Two crosspieces, top and bottom, join the uprights of a cabinet's glass door, which stand 487 mm apart, and 100,000 of them are made a year. Measured from the door's outer edge, each joint has two 8 x 50 mm dowels at 11 and 34 mm, half their length in the crosspiece and 9 mm from its rear face; the edge of a 4 mm glass pane lies at 49 mm, wrapped in a soft channel 7 mm wide and 7.5 mm deep whose floor is at 47 mm, and must be lapped by at least 5 mm. When someone leans on the open door, each corner has to pass 21 Nm.

The corner moment decides the joint. Turning about the outer edge, the dowel at 34 mm takes 21,000 / (34 + 11²/34) = 560 N, or about 0.9 MPa on the glue round its buried half. The glued shoulder adds to that.

The piece is 18 mm MDF, 487 mm long and 55 mm wide, which laps the pane by 6 mm. It is sawn, routed, bored in both ends, and painted with the glue faces masked.

The slot for the channel is 7 mm wide and 8 mm deep and runs from end to end: a straight pass of the cutter, with no stops to set. It leaves 9 mm to the nearer dowel hole. The holes are 26 mm deep, 1 mm more than the dowel needs. All four long edges are rounded to 1.5 mm to hold paint and feel smooth.

CAD program (FreeCAD, mm):

```python
"""Rail."""

import FreeCAD as App
import Part
from FreeCAD import Vector

BOARD = 18
DOWEL_D = 8
DOWEL_ROOM = 1
DOOR_W = 597
FRAME, EASE = 55, 1.5
SIGHT_W = DOOR_W - 2 * FRAME
SLOT_W, SLOT_DEPTH = 7, 8  # for the pane in its strips
SLOT_Y = FRAME - SLOT_DEPTH
FRAME_DOWELS, FRAME_DOWEL_L = (11, 34), 50  # from the outer edge of a rail


def frame_moulding(length):
    """A frame piece with eased edges and the pane's slot in its inner edge."""
    slot = Part.makeBox(
        length, SLOT_DEPTH, SLOT_W, Vector(-length / 2, SLOT_Y, -BOARD / 2 - SLOT_W / 2)
    )
    piece = Part.makeBox(length, FRAME, BOARD, Vector(-length / 2, 0, -BOARD))
    long_edges = [e for e in piece.Edges if e.BoundBox.XLength > length / 2]
    return piece.makeFillet(EASE, long_edges).cut(slot)


def rail_dowels():
    return [
        Part.makeCylinder(
            DOWEL_D / 2,
            FRAME_DOWEL_L / 2 + DOWEL_ROOM,
            Vector(side * SIGHT_W / 2, d, -BOARD / 2),
            Vector(-side, 0, 0),
        )
        for side in (-1, 1)
        for d in FRAME_DOWELS
    ]


result = frame_moulding(SIGHT_W).cut(rail_dowels())
Part.show(result)
```
